- Covers the service box behind a robot's pedestal and carries the cable conduit's socket.
- Datum: pedestal axis, on the top of the box's sides; x is negative to the rear.
- Box: outer width 203, rear face at x = −266. M4 threads at x = −234, −159 and −94, y = ±90.
- Pedestal: Ø203, passing up through the lid's plane.
- A welded saddle also passes up behind it. Its outline runs through (−76, ±70), (−110, ±70) and (−134, ±24), with outer bends of radius 6.
- Conduit socket: M40 bush through the lid at (−183, 0), with a Ø50 flange above and a 46 mm nut below.
- A harness bracket and an earth stud are welded underneath.
- The lid must lift straight off with the conduit on it. Screw heads flush.
- 20 a year; dusty hall.

Pedestal and saddle both pass through the lid's plane, so a plain rectangle could never be lifted off. I notch the front edge round both, with 1.5 mm of gap, and the lid rises straight up. Left open, the gap would be a slot, some 320 mm long, through which the hall's dust falls into the box. I close it with a lip of 2 mm EPDM sheet, 10 mm wide, its inner edge cut to the outline of pedestal and saddle, and glued on top along the notch. Pedestal and saddle are welded, and the gap can be out by 1 mm; so the lip is glued with the lid screwed down, its edge pushed up against both. The sunk screws bring the lid back to the same place, and the lip still rises with it. At the lid's two front tips, which are only 3.6 mm wide at their ends, it is trimmed flush with the sides. Ahead of the tips the box's sides, of 2 mm sheet, run on until they meet the pedestal, and leave a wedge open on each side, 3 mm wide and 12 mm long, that the lid doesn't reach. I ask the designer of the welded base to have both filled with seam sealer, level with the top of the sides, before it is painted.

It is a flat laser-cut sheet of DC01, to which bracket and stud can be welded. The thickness comes from the screws: a 90° countersink from Ø9 to the Ø4.5 hole is 2.25 mm deep. In 2 mm sheet it would break through; 3 mm leaves 0.75 mm under it. The same 3 mm stiffens the lid round the conduit's socket.

The socket's hole is Ø40.5. About 27 mm of sheet remain between it and the notch, so the bush's flange and the nut bear all round. The rear edge is flush with the box, and its two corners have a radius of 2 mm.

The model, in OpenSCAD:

```openscad
// Box lid.

$fn = 96;
eps = 0.01;

CLEAR_4 = 4.5;  // the clearance hole for M4
SINK_D = 9;  // the countersink for M4, ISO 10642

// An outline that is symmetric about x, from its corners on the +y side.
function both_sides(half) = [
    each half,
    for (i = [len(half) - 1 : -1 : 0]) [half[i][0], -half[i][1]]
];

TUBE_D = 203;
BOX_BACK = -266;
BOX_R = 2;
LID_T = 3;
SHEET = 2;
SIDE_NUT_Z = 11.5;
LID_SCREW_X = [30, 105, 170];
// a lip of EPDM sheet, glued on top, closes the gap; it isn't drawn
LID_GAP = 1.5;
LID_END = -32;
SOCKET_AT = [-183, 0];
SOCKET_HOLE = 40.5;
SADDLE_T = 3;
SADDLE_R = 3;
// its outer face, with its legs drawn on into the pedestal
SADDLE_LINE = both_sides([[0, 70], [-110, 70], [-134, 24]]);

NUT_Y = TUBE_D / 2 - SIDE_NUT_Z;
LID_SCREWS = [for (way = [-1, 1]) for (x = LID_SCREW_X) [BOX_BACK + SHEET + x, way * NUT_Y]];

// The saddle's outer face, widened by a gap.
module saddle_outside(gap = 0) {
    r = SADDLE_R + SADDLE_T;
    offset(r = r + gap)
        offset(delta = -r)
            polygon(SADDLE_LINE);
}

// The lid's outline, rounded at the back corners.
module lid_outline() {
    hull() {
        for (way = [-1, 1])
            translate([BOX_BACK + BOX_R, way * (TUBE_D / 2 - BOX_R)])
                circle(r = BOX_R);
        translate([BOX_BACK + BOX_R, -TUBE_D / 2])
            square([LID_END - BOX_BACK - BOX_R, TUBE_D]);
    }
}

// It is notched round the saddle, and lifts straight off.
module lid_flat() {
    difference() {
        lid_outline();
        circle(r = TUBE_D / 2 + LID_GAP, $fn = 360);
        saddle_outside(LID_GAP);
        translate(SOCKET_AT)
            circle(d = SOCKET_HOLE);
        for (p = LID_SCREWS)
            translate(p)
                circle(d = CLEAR_4);
    }
}

// A 90 degree countersink, with its wide end at z = 0.
module countersink() {
    depth = (SINK_D - CLEAR_4) / 2;
    translate([0, 0, -depth])
        cylinder(h = depth + eps, r1 = CLEAR_4 / 2, r2 = SINK_D / 2 + eps);
}

difference() {
    linear_extrude(LID_T)
        lid_flat();
    for (p = LID_SCREWS)
        translate([p[0], p[1], LID_T])
            countersink();
}
```
